A motorised wheel head must not be able to turn too far and tear its cables. A block on the head has to meet two fixed teeth. Radii are from the steering axis, heights from the head's mounting face.

1. The head turns freely 95 degrees each way and must be stopped before 105.
2. The teeth reach in to radius 108, at heights 51 to 76. Their near edges lie 112 degrees to each side of the block's middle.
3. Inside stands a motor with its flange flat at radius 98. Outside is a ring with a bore of radius 130.
4. Steering torque at the stop: 1,330 N m.
5. The mounting plate is 24 thick and can be reached from below before assembly. Afterwards a shaft end turns in oil 2 below it, so nothing may stand out there and no oil may leak through.

Dry, indoor use. Quantity: 60 a year.

The tooth's inner edge, at radius 108, presses square on the block's side, with a lever of √(108² − 25²) = 105. There the steering torque becomes 1,330 / 0.105 = 12.7 kN, and it acts about 62 above the mounting face. The block is thus a short cantilever.

Only 32 mm lie between motor and ring. A 25 mm S355 plate on edge fits, from radius 100 to 125, with 2 left to the motor and 2.5 from its outer corners to the ring. Its laser-cut sides are the stop faces.

The width of 50 sets the angle: the block's side meets the tooth at 98.6 degrees, inside the wanted window. The height of 76 reaches the tooth's top; below the block's rounded corners, 22 of the tooth's 25 bear.

Two M12 threads, 28 apart and 24 deep, take screws from below, so no foot is needed beside the motor. The screws are countersunk M12 x 45 of class 10.9, flush with the plate's underside and set with thread locker. That seals only the threads in the block: oil could still creep past the heads, through the plate's clearance holes and out under the foot, so the heads must also be bedded in liquid sealant. Through those holes the bending stress is about 12,700 × 62 / 8,560 = 92 MPa, about a quarter of yield. If the block tips on its edge, the farther screw, 39 away, takes at most 12,700 × 62 / 39 = 20 kN; with its sunk head it bears 0.8 × 830 × 84.3 = 56 kN.

CAD program (CadQuery, mm):

```python
"""Stop block. The origin is the middle of its foot, on the mounting face at radius 112.5; x points away from the steering axis."""

import cadquery as cq

SIDES = (1, -1)
PITCH = {3: 0.5, 4: 0.7, 5: 0.8, 6: 1, 8: 1.25, 10: 1.5, 12: 1.75, 14: 2, 16: 2, 20: 2.5}

PLATE = 25
DRIVE_LOW = 480
DRIVE_TOP = DRIVE_LOW + PLATE
PAN_TOP = 405
LID_T, LID_SPIGOT = 20, 4
LID_TOP = PAN_TOP + LID_T
MOTOR_FOOT = LID_TOP + LID_SPIGOT
STOP_WIDTH = 50
STOP_BOLTS = [(0, s * 14) for s in SIDES]


def core_of(d, depth):
    """Diameter and full depth of the drill that goes before a blind tap."""
    pitch = PITCH[d]
    return round(d - pitch + 0.01, 1), depth + 2.5 * pitch


def blind_tapped(d, depth):
    core, deep = core_of(d, depth)
    return (
        cq.Workplane("XZ")
        .polyline([(0, 0), (d / 2, 0), (d / 2, depth), (core / 2, depth), (core / 2, deep), (0, deep + 0.3 * core)])
        .close()
        .revolve(360, (0, 0), (0, 1))
    )


def make_stop_block():
    part = (
        cq.Workplane("XY")
        .box(PLATE, STOP_WIDTH, DRIVE_TOP - MOTOR_FOOT, centered=(True, True, False))
        .edges("|X and >Z")
        .fillet(3)
    )
    cutter = blind_tapped(12, 24)
    for u, v in STOP_BOLTS:
        part = part.cut(cutter.translate((u, v, 0)))
    return part


result = make_stop_block()
```
